This part joins a delta printer's carriage plate to its belt and its two arms. The origin is on the plate's face, level with the arms' axle; x runs along the axle, y up, z off the plate. The steel axle is 3.17 mm thick, lies at z 13.1 and has 2.6 mm necks, 1.55 mm long, at x ±5.2. Blocks on it are sprung inward and must stop with their inner faces within 0.2 mm of x ±17.5. A toothed belt, 6 mm wide with 2 mm pitch, runs up the middle with its tooth side at z 8. Its two ends meet at y −33 under a 22 mm long clamp, and pull with 74 N. The plate has #6 nuts at (10.5, −6.5) and (−10.5, 6.5). An end switch at x 9.5, z 5.3 must be met by an adjustable stop whose top is about 23.6 mm above the axle. The axle must come out for service. Make 6,000 a year.

Axle seat, belt anchor and stop must keep their places to each other, so one moulding in PA6-GF30 holds all three.

A 66 × 22 mm plate, 2.4 mm thick, carries four ribs with open channels for the axle. The outer ribs end at x ±17.4 and stop the blocks. The inner ones stand 8 mm apart, so the belt passes between them, and their narrow ridges fit the axle's necks and locate it endways. Two screws beside the channels hold the axle down by their washers.

A hollow tail, 6.4 mm wide and 8 mm high with 1.8 mm walls, runs down to the clamp. It has eleven ridges, so each belt end gets five teeth. At 74 N the ridges see 74/(5 × 0.9 × 6) = 2.7 MPa in shear.

The stop is a screw in an upright boss; its pilot hole needs the mould's one slide. Everything else draws along z.

The part in build123d (millimetres):

```python
"""Joint carrier. Its back lies on the inner plate; x runs along the axle and y up. The ridges on its tail take five teeth of each end of the belt."""

import math
from build123d import *

TOWER_R = 198.25
CARRIAGE_R = 163.25
ARM_T = 25
BOARD = 6
DRAFT = 1
HOLE6 = 3.8
PILOT4, PILOT6 = 2.2, 2.9
PLATE_GAP = 31.8
INNER_FACE_R = TOWER_R - PLATE_GAP / 2 - BOARD
CLAMP_Z = -33
CLAMP_SIZE = (25, 22)
PAD_W, PAD_T, PAD_SKIN, PAD_RIDGES = 6.4, 8, 1.8, 11  # the carrier's tail under the belt
AXLE_D = 3.17
CHANNEL_W = 3.3
NECK_D, NECK_W, NECK_X, SEAT_RIB = 2.6, 1.55, 5.2, 2.4  # two ridges in its seat locate an axle by its necks
AXLE_Z = INNER_FACE_R - CARRIAGE_R  # over the carrier's back
BLOCK_L = 15
LUG_T = ARM_T - BLOCK_L / 2 - 0.1
CARRIER_SIZE, CARRIER_WALL = (66, 22), 2.4
CARRIER_X, CARRIER_SCREW_Y, CARRIER_SEAT, KEEPER_Y = 10.5, 6.5, 8, 4.2
STOP_AT = (9.5, 5.3)
STOP_BOSS = (8.5, 19)
STOP_FLOOR = 9.7
BELT_W = 6
BELT_PITCH = 2
BELT_TOOTH = 0.7
SUBTRACT = Mode.SUBTRACT
ON = (Align.CENTER, Align.CENTER, Align.MIN)
UNDER = (Align.CENTER, Align.CENTER, Align.MAX)


def turned(x, y, degrees):
    c, s = math.cos(math.radians(degrees)), math.sin(math.radians(degrees))
    return x * c - y * s, x * s + y * c


def span(x, y, mode=Mode.ADD):
    """A rectangle between two x and two y."""
    with Locations((sum(x) / 2, sum(y) / 2)):
        Rectangle(abs(x[1] - x[0]), abs(y[1] - y[0]), mode=mode)


def across(middle, thickness=BOARD):
    return middle - thickness / 2, middle + thickness / 2


def channel(place, length):
    """Cuts the seat of an axle that lies along x, open toward +z."""
    inner, outer = across(NECK_X, NECK_W - 0.2)
    for d, x0, x1 in ((NECK_D, -outer, outer), (AXLE_D, -length / 2, -outer), (AXLE_D, -inner, inner), (AXLE_D, outer, length / 2)):
        r = (d + CHANNEL_W - AXLE_D) / 2
        with BuildSketch(Plane(place * Pos(x0, 0, r - d / 2) * Plane.YZ.location), mode=Mode.PRIVATE) as section:
            Circle(r)
            Polygon((-r, 0), (r, 0), (r + 0.2, 8), (-r - 0.2, 8), align=None)
        extrude(section.sketch, x1 - x0, mode=SUBTRACT)


KEEPER_Z, KEEPER_GAP = AXLE_Z + AXLE_D / 2, 0.3  # the keeper screws' washers bear on the axle

tail = (CLAMP_Z - CLAMP_SIZE[1] / 2, PAD_SKIN - CARRIER_SIZE[1] / 2)
with BuildPart() as carrier:
    with BuildSketch():
        RectangleRounded(*CARRIER_SIZE, 6)
        span(across(STOP_AT[0], 8), (0, STOP_BOSS[1]))
    extrude(amount=CARRIER_WALL)
    for inset, mode in ((0, Mode.ADD), (PAD_SKIN, SUBTRACT)):
        with BuildSketch():
            span(across(0, PAD_W - 2 * inset), (tail[0] + inset, tail[1] - inset))
        extrude(amount=PAD_T - inset, taper=DRAFT, mode=mode)
    with BuildSketch(Plane.YZ), Locations((CLAMP_Z, PAD_T)), GridLocations(BELT_PITCH, 1, PAD_RIDGES, 1):
        Trapezoid(0.9, BELT_TOOTH, 75, align=(Align.CENTER, Align.MIN))
    extrude(amount=BELT_W / 2, both=True)
    with BuildSketch(Plane.XY.offset(CARRIER_WALL)):  # four ribs carry the axle; the belt passes between the inner two
        for s in (-1, 1):
            span((s * (LUG_T - CARRIER_WALL), s * LUG_T), across(0, 11))
            span(across(s * NECK_X, SEAT_RIB), across(0, 11))
            span((s * NECK_X, s * LUG_T), (s * 2.6, s * 5.5))
    extrude(amount=KEEPER_Z - CARRIER_WALL - KEEPER_GAP, taper=DRAFT / 2)
    for s in (-1, 1):
        with Locations((s * CARRIER_X, s * KEEPER_Y, CARRIER_WALL)):
            Cone(3.3, 3.1, KEEPER_Z - CARRIER_WALL - KEEPER_GAP, align=ON)
        with Locations((s * CARRIER_X, -s * CARRIER_SCREW_Y, CARRIER_WALL)):
            Cone(3.7, 3.6, CARRIER_SEAT - CARRIER_WALL, align=ON)
    with BuildSketch(Plane.XZ.offset(-STOP_BOSS[0])):  # boss of the end-stop screw
        Polygon((STOP_AT[0] - 3.6, CARRIER_WALL), (STOP_AT[0] + 3.6, CARRIER_WALL), (STOP_AT[0] + 3.5, STOP_AT[1]), (STOP_AT[0] - 3.5, STOP_AT[1]), align=None)
        with Locations(STOP_AT):
            Circle(3.5)
    extrude(amount=STOP_BOSS[0] - STOP_BOSS[1])
    split(bisect_by=Plane((0, STOP_BOSS[1], 0), z_dir=(0, *turned(1, 0, DRAFT))), keep=Keep.BOTTOM)
    channel(Pos(0, 0, AXLE_Z), 2 * LUG_T + 2)
    for s in (-1, 1):
        with Locations((s * CARRIER_X, s * KEEPER_Y, KEEPER_Z)):
            Cone(PILOT4 / 2 - 0.05, PILOT4 / 2 + 0.05, 9, align=UNDER, mode=SUBTRACT)
        with Locations((s * CARRIER_X, -s * CARRIER_SCREW_Y)):
            Cylinder(HOLE6 / 2, CARRIER_SEAT, align=ON, mode=SUBTRACT)
    with Locations(Pos(STOP_AT[0], STOP_BOSS[1], STOP_AT[1]) * Rot(90, 0, 0)):
        Cylinder(PILOT6 / 2, STOP_BOSS[1] - STOP_FLOOR, align=ON, mode=SUBTRACT)

result = carrier.part
```
